A toy's drive needs a double gear that takes motion from a worm and hands it on at half speed.
- It turns on a fixed steel pin, 2 mm across. Measure along the pin from the gear's first end face, z 0.
- Fixed walls lie at z -0.15 and 7.65 mm.
- The worm is acetal, single-start, module 0.5, 5 mm pitch diameter, 20 degrees. Its axis crosses 7 mm from the pin at z 1.05. It must turn 18 times for one turn here.
- The driven gear is acetal, with 24 teeth, module 0.5, profile shift -0.3, 9 mm from the pin, from z 4.9 to 7.1. A pinion 7.3 mm across sits beside it from z 0.2 to 4.9.
- Speed is up to 560 rpm, greased. Torque reaches 0.021 N m when a child forces the wheel.
- Yearly need: 30,000.

Both mating parts are acetal, so I choose PA6 to avoid like running on like. The gear is moulded in one piece.

The worm's ratio fixes 18 teeth, and half speed into 24 teeth fixes 12. The 18-tooth wheel is 3 mm wide and 10 mm across the tips, which clears the neighbouring pinion by 9 - 5 - 3.65 = 0.35 mm. Its teeth are straight: at the worm's lead angle of 5.7 degrees they still mesh, and the mould opens without turning.

The 12-tooth pinion fills the rest of the 7.5 mm length. Its profile is shifted by +0.3, since 12 teeth need (17 - 12) / 17 = 0.29 to avoid undercut roots. At 0.021 N m the tooth force is 21 / 3 = 7 N over 2.2 mm of mesh. With a form factor of 0.33 that is about 19 N/mm², safe for PA6. The bore is 2.15 mm, with a lead-in at each end.

The model, in build123d:

```python
"""Worm gear."""

import functools
import math
from build123d import *

SIDES = (1, -1)  # the two flanks of a tooth
DRAFT = 0.5
LEAD_IN = 0.3
MODULE, PRESSURE, SHIFT, BACKLASH = 0.5, 20, 0.3, 0.1
WORM_WHEEL_Z = 18
PINION_Z = 12
GEAR_BORE = 2.15
FACE_W = 3
END_PLAY = 0.15
THRUST_PAD = 0.4
CASE_X = (15, 25.4)
CASE_WALL = 1.1
PIN_PAD = 0.6  # sets where the pinion beside the driven gear starts (OUTPUT_X), nothing on this gear
GEARS_X, OUTPUT_X = (CASE_X[0] + CASE_WALL + pad + END_PLAY for pad in (THRUST_PAD, PIN_PAD))
GEARS_W = CASE_X[1] - CASE_WALL - END_PLAY - GEARS_X


def outline(points, radii=None):
    """A polygon; radii rounds the corners of these numbers."""
    with BuildSketch() as sketch:
        with BuildLine():
            Polyline(*points, close=True)
        make_face()
        for k, radius in (radii or {}).items():
            fillet(sketch.vertices().sort_by_distance((*points[k], 0))[0], radius)
    face = sketch.face()
    return Sketch([face if face.normal_at().Z > 0 else -face])


def turned(points, radii=None):
    """A section of (radius, z), ready to revolve about z."""
    return Plane.XZ * outline(points, radii)


def prism(section, plane, start, end, taper=DRAFT, true_at=None):
    """The section on this plane from start to end; it narrows toward end by the draft, and has its size at start or at true_at."""
    face = (plane.offset(start) * section).face()
    way = plane.z_dir * math.copysign(1, end - start)
    with BuildPart() as part:
        extrude(face, amount=abs(end - start), dir=way)
        if taper:
            walls = part.faces().filter_by(lambda f: abs(f.normal_at().dot(way)) < 0.5)
            draft(walls, Plane(plane.offset(start if true_at is None else true_at).origin, z_dir=way), taper)
    return part.part


def upright(section, start, end, taper=DRAFT):
    return prism(section, Plane.XY, start, end, taper)


def gear_section(teeth, shift=0.0):
    """Involute teeth with round roots, the first on +x."""
    pitch, alpha = MODULE * teeth / 2, math.radians(PRESSURE)
    base, tip, root = pitch * math.cos(alpha), pitch + MODULE * (1 + shift), pitch - MODULE * (1.25 - shift)
    thick = MODULE * (math.pi / 2 + 2 * shift * math.tan(alpha)) - BACKLASH / 2

    def flank(r, tooth, side):
        roll = math.acos(min(base / r, 1))
        half = thick / (2 * pitch) + math.tan(alpha) - alpha - math.tan(roll) + roll
        return Vector(r, 0).rotate(Axis.Z, 360 * tooth / teeth + side * math.degrees(half))

    foot = root + 0.3 * MODULE
    start = max(base, foot)
    radii = [start, 0.55 * start + 0.45 * tip, tip]
    with BuildSketch() as section:
        with BuildLine():
            for k in range(teeth):
                for side in SIDES:
                    ThreePointArc(*[flank(r, k, side) for r in radii])
                    if foot < base:
                        Line(flank(foot, k, side), flank(base, k, side))
                RadiusArc(flank(tip, k, -1), flank(tip, k, 1), -tip)
                ThreePointArc(flank(foot, k, 1), flank(root, k + 0.5, 0), flank(foot, k + 1, -1))
        make_face()
    return section.sketch


def bore(d, start, end):
    """A through bore along z with a lead-in at each end."""
    r = d / 2
    with BuildPart() as hole:
        revolve(turned([(0, start), (r + LEAD_IN, start), (r, start + LEAD_IN), (r, end - LEAD_IN), (r + LEAD_IN, end), (0, end)]), Axis.Z)
    return hole.part


@functools.cache
def make_worm_gear():
    with BuildPart() as gear:
        add(upright(gear_section(WORM_WHEEL_Z), 0, FACE_W, 0))
        add(upright(gear_section(PINION_Z, SHIFT), FACE_W, GEARS_W, 0))
        add(bore(GEAR_BORE, 0, GEARS_W), mode=Mode.SUBTRACT)
    return gear.part


result = make_worm_gear()
```
